- The job: plug the closed end of a 20 mm air cylinder and stop its piston.
- Depths count inward from the cap's outer face, which bears on a 21 x 1 circlip.
- Seat: 21 mm wide for 1.1 mm, then a 15° cone to 20.5 mm. This width runs to 12.3 mm deep, where a second such cone leads to the 20 mm bore.
- O-ring: 17.5 x 1.5.
- Air enters through a 3 mm hole in the bore's wall, centred 7 mm deep in one cylinder and 10.7 mm in the other. One cap must serve both.
- The piston's damper, 12 mm across, lands 10.8 mm deep and then presses with up to about 200 N, at 0.7 MPa.
- Pressure: up to 0.7 MPa, so 231 N outward.
- For service the cap must come out from outside; nothing can push it from behind.
- Dry air, 5 to 50 °C.
- Yearly need: 3,000.

The nearer air hole starts 7 - 1.5 = 5.5 mm deep, so flange and seal must end there. That sets the layout: a 1 mm flange of 20.93 mm, a short cone that stops in the seat, and a 20.43 mm land up to 5.5 mm with the O-ring's groove in it.

From there an 18 mm nose runs on to 10.8 mm, where the damper lands. The 1.25 mm gap round it carries air from either hole position to the piston, so one cap fits both cylinders. Air arrives outside the damper, and the nose needs no slot.

The piece is turned from 6061 bar and anodised. A blind M3 thread in the outer face takes a screw as a puller, since the O-ring grips and there is no other hold. It ends well inside the solid nose, so it opens no leak.

The part in CadQuery (millimetres):

```python
"""Blind cap."""

import cadquery as cq
from math import radians, tan

SEAT_D = 21
GLAND_D = 20.5
LEAD_ANGLE = 15  # both steps of the bore are cones, as in ISO 3601-2
CAP_X = 54.3  # the cap's outer face, from the middle of the body that holds the cylinders; NOSE_X is the nose's end
BREAK = 0.3  # lead-ins and broken edges
CAP_PLAY, NOSE_D, NOSE_X = 0.07, 18, 43.5
CAP_D, LAND_D, CAP_L = SEAT_D - CAP_PLAY, GLAND_D - CAP_PLAY, CAP_X - NOSE_X
FLANGE, LAND = 1, 5.5  # where the flange and the O-ring land end, from the outer face
CAP_GROOVE_D, CAP_GROOVE_W, CAP_RIM, CAP_EDGE = 18, 2, 1, 0.1
TAP_D, TAP_PITCH, TAP_DEPTH, TAP_MOUTH = 3, 0.5, 4.5, 3.4  # a screw draws the blind cap out by it


def point_length(d):
    """Length of a 118 degree drill point."""
    return d / 2 / tan(radians(59))


def lead_length(wide, narrow):
    return (wide - narrow) / 2 / tan(radians(LEAD_ANGLE))


def round_piece(points):
    """A round piece on the Z axis, from (radius, z) corners."""
    return cq.Workplane("XZ").polyline(points).close().revolve(360, (0, 0, 0), (0, 1, 0))


def cap_blank(flange, land):
    """The cap without its thread: the outer face at z = 0, with depths toward -Z, the flange that stops in the seat's cone, the land with its O-ring groove, the nose."""
    cap_r, land_r, nose_r, groove_r = CAP_D / 2, LAND_D / 2, NOSE_D / 2, CAP_GROOVE_D / 2
    groove_z = CAP_RIM - land
    blank = round_piece([
        (0, 0),
        (cap_r - CAP_EDGE, 0),
        (cap_r, -CAP_EDGE),
        (cap_r, -flange),
        (land_r, -flange - lead_length(CAP_D, LAND_D)),
        (land_r, -land + CAP_EDGE),
        (land_r - CAP_EDGE, -land),
        (nose_r, -land),
        (nose_r, -CAP_L + BREAK),
        (nose_r - BREAK, -CAP_L),
        (0, -CAP_L),
    ])
    groove = (
        cq.Workplane("XY", origin=(0, 0, groove_z))
        .circle(SEAT_D)
        .circle(groove_r)
        .extrude(CAP_GROOVE_W)
    )
    return blank.cut(groove)


drill_d = TAP_D - TAP_PITCH
drilled = TAP_DEPTH + 2 * TAP_PITCH
drilling = round_piece([
    (0, 0),
    (drill_d / 2, 0),
    (drill_d / 2, -drilled),
    (0, -drilled - point_length(drill_d)),
])

result = (
    cap_blank(FLANGE, LAND)
    .faces(">Z")
    .workplane(origin=(0, 0, 0))
    .cskHole(TAP_D, TAP_MOUTH, 90, depth=TAP_DEPTH)
    .cut(drilling)
)
```
